Floor of a three-wheeled street sweeper, 100 a year, wet and salted. It joins tubes and locates units. Datum: rear axle centre, x rearward, mm.

- Tubes below, 40 wide: along y ±410 (x −1140 to 240) and ±120 (x −1360 to −1030); across at x −1010, −655, −300, 15.
- Steering at (−1200, 0): 80 pilot, four M10 on 152; 2 kN upward.
- Arm pivots (−1110, ±345): 62 bodies, four M6 on 80.
- Battery, 70 kg: M6 at x −848 and −628, y ±335.
- Tank, 57 kg: M6 at x −348 and −188, y ±354. Its drain, 44 wide, hangs 26 below it at (−200, −225).
- Upper frame: M6 at y ±370, 12 either side of x −900, −20, 200.
- Bin guides: M8 at (−20, ±292). Bin lift: M8 at x −32 and −8, y ±40; 1 kN; its hand crank comes up from below at (−57, 0).
- M8 posts: (−1054, ±90), (−1290, ±250), (−1235, ±345).
- Nose lidar: M6 at (−1298, ±20). Arms' trip switches: M5 at x −1126 and −1094, y ±284. Pump and speaker: M5 at x −562 and −478, y ±190.
- Side panels: tongues 5 × 16 drop in at x −797.5, −507.5 and −97.5, y ±375.
- Hose spigot, 140 outside, welded in at (−520, 0); cables pass to all corners.
- Bin handler needs x > 100, |y| < 339 clear.

One plate that locates everything saves a jig for each unit, so the deck is a single laser-cut sheet of S235, which welds to the tubes and is powder-coated afterwards.

It is 6 mm thick. An M6 thread then has six full turns in the plate, and most units bolt down from above without nuts in places no spanner reaches.

The outline is 1612 × 848 mm. Its long edges stop 6 mm inside the rails' outer faces, which leaves a ledge for the fillet weld. Behind x = 76 the plate is cut away 680 mm wide, so that the bin's arms can open.

Under the tank are four windows of 262 × 126 mm and under the battery two of 174 × 226. They take out about 10 kg where the load stands on the margins. Six 50 mm holes take grommets for the cables.

The part in build123d (millimetres):

```python
"""Deck. x and y run from the rear axle's centre; z = 0 is the plate's top face, 298 above that centre."""

import math
from build123d import *

PANEL_RIB = (20, 20, 1.5)
PANEL_RIB_X = (-810, -520, -110)
RAIL, RAIL_Y, RAIL_X = (40, 60, 2.5), 410, (-1140, 240)
DECK_T = 6
POST_X = (-900, -20, 200)
WHEELBASE = 1200
STEER_PCD = 152
STEER_PILOT = 80
ARM_X = -1110
ARM_Y = 345
CARTRIDGE_PCD = 80
SWING_EYE = (-1054, 90)
TRIP_Y, TRIP_SCREWS = ARM_Y - 61, [(-16, 0), (16, 0)]  # the switch that tells of a struck arm
SIDE_MOTOR = 37  # from an actuator's rod to its motor
DUCT_X = -520
DUCT_D = 140
GUIDE_Y = 292
CARRIAGE_X = 10
LUG_H = 30
LIFT_X = CARRIAGE_X - LUG_H
CLEAT_SCREWS = [(-12, 40), (12, 40)]
BATTERY_X = -738
BATTERY_FEET = [(-110, -335), (-110, 335), (110, -335), (110, 335)]
TANK_X = -268
TANK = (310, 660, 276)
STRAP_X = (-80, 80)
PUMP_AT = (-520, 190)
CLEAR = {3: 3.4, 4: 4.5, 5: 5.5, 6: 6.6, 8: 9, 10: 11, 12: 13.5}


def plane(axis, at):
    """The sketch plane across an axis. Points on it are (y, z) across X, (x, z) across Y and (x, y) across Z."""
    return {"X": Plane.YZ.offset(at), "Y": Plane.XZ.offset(-at), "Z": Plane.XY.offset(at)}[axis]


def outline(corners):
    """A sketch through corners (u, v) or (u, v, radius); a list among them is a spline."""
    runs = [c if isinstance(c, list) else [c[:2]] for c in corners]
    with BuildSketch(mode=Mode.PRIVATE) as sketch:
        with BuildLine():
            for run, following in zip(runs, runs[1:] + runs[:1]):
                if len(run) > 1:
                    Spline(*run)
                Line(run[-1], following[0])
        make_face()
        for u, v, radius in (c for c in corners if isinstance(c, tuple) and len(c) == 3):
            fillet(sketch.vertices().sort_by_distance((u, v, 0))[0], radius)
    return sketch.sketch


def rect(u0, u1, v0, v1, radius=0):
    return [(u, v, radius) if radius else (u, v) for u, v in ((u0, v0), (u1, v0), (u1, v1), (u0, v1))]


def circles(centres, diameter):
    with BuildSketch(mode=Mode.PRIVATE) as sketch:
        with Locations(*centres):
            Circle(diameter / 2)
    return sketch.sketch


def pad(axis, start, end, shape, mode=Mode.ADD):
    """Extrudes a sketch, or an outline's corners, along an axis."""
    sketch = outline(shape) if isinstance(shape, list) else shape
    return extrude(plane(axis, min(start, end)) * sketch, abs(end - start), dir=getattr(Axis, axis).direction, mode=mode)


def pocket(axis, start, end, shape):
    pad(axis, start, end, shape, Mode.SUBTRACT)


def holes(axis, start, end, diameter, centres=((0, 0),)):
    pocket(axis, start, end, circles(centres, diameter))


def ring(diameter, count, start=0):
    return [(diameter / 2 * math.cos(a), diameter / 2 * math.sin(a)) for a in (math.radians(start + 360 * k / count) for k in range(count))]


def grid(us, vs):
    return [(u, v) for u in us for v in vs]


def centred(width, height, radius=0, at=(0, 0)):
    return rect(at[0] - width / 2, at[0] + width / 2, at[1] - height / 2, at[1] + height / 2, radius)


def shifted(points, du, dv=0):
    return [(u + du, v + dv) for u, v in points]


def both(points):
    """Points and their images across the first axis."""
    return [*points, *((u, -v, *rest) for u, v, *rest in reversed(points))]


NOSE_LIDAR_X = -1334
FOOT_SCREWS = [(-12, -40), (12, -40)]
NOSE_POSTS = [(-1290, 250), (-1235, 345)]
SILL_T, TONGUE_Y, TONGUE_W = 5, 375, 16
SILL_X = [x + (PANEL_RIB[0] + SILL_T) / 2 for x in PANEL_RIB_X]
DECK_WAYS = both([(-1190, 215), (-560, 330), (-70, 160)])
STRAP_Y = TANK[1] / 2 + 24

with BuildPart() as deck:
    through = (-DECK_T, 0)
    edge = RAIL_Y + RAIL[0] / 2 - 6
    pad("Z", *through, both([(76, 340, 20), (RAIL_X[1], 340, 5), (RAIL_X[1], edge, 5), (RAIL_X[0], edge), (-1240, 400, 60), (-1325, 325, 60), (-1372, 150, 60)]))
    for y in (-225, -75, 75, 225):
        pocket("Z", *through, centred(262, 126, 20, (TANK_X, y)))
    for y in (-188, 188):
        pocket("Z", *through, centred(174, 226, 20, (BATTERY_X - 32, y)))
    holes("Z", *through, DUCT_D + 0.4, [(DUCT_X, 0)])
    holes("Z", *through, 50, DECK_WAYS)
    holes("Z", *through, STEER_PILOT + 0.4, [(-WHEELBASE, 0)])
    holes("Z", *through, CLEAR[10], shifted(ring(STEER_PCD, 4, 45), -WHEELBASE))
    holes("Z", *through, 62.4, both([(ARM_X, ARM_Y)]))
    holes("Z", *through, CLEAR[8], both([SWING_EYE, *NOSE_POSTS, (POST_X[1], GUIDE_Y)]))
    holes("Z", *through, 6, [*both([*shifted(ring(CARTRIDGE_PCD, 4, 45), ARM_X, ARM_Y), *(p for x in POST_X for p in shifted(FOOT_SCREWS, x, RAIL_Y)), (NOSE_LIDAR_X + 36, 20),
                                    *grid([TANK_X + x for x in STRAP_X], [STRAP_Y])]), *shifted(BATTERY_FEET, BATTERY_X)])
    holes("Z", *through, 8, shifted(both(CLEAT_SCREWS), LIFT_X))
    holes("Z", *through, 14, [(LIFT_X - SIDE_MOTOR, 0)])  # for the bin lift's hand crank
    for centre in both(grid(SILL_X, [TONGUE_Y])):
        pocket("Z", *through, centred(2 * SILL_T, TONGUE_W + 0.4, 1, centre))
    holes("Z", *through, 5, [*both(shifted(TRIP_SCREWS, ARM_X, TRIP_Y)), *shifted([(-42, 0), (42, 0)], *PUMP_AT), *shifted([(-42, 0), (42, 0)], PUMP_AT[0], -PUMP_AT[1])])

result = deck.part
```
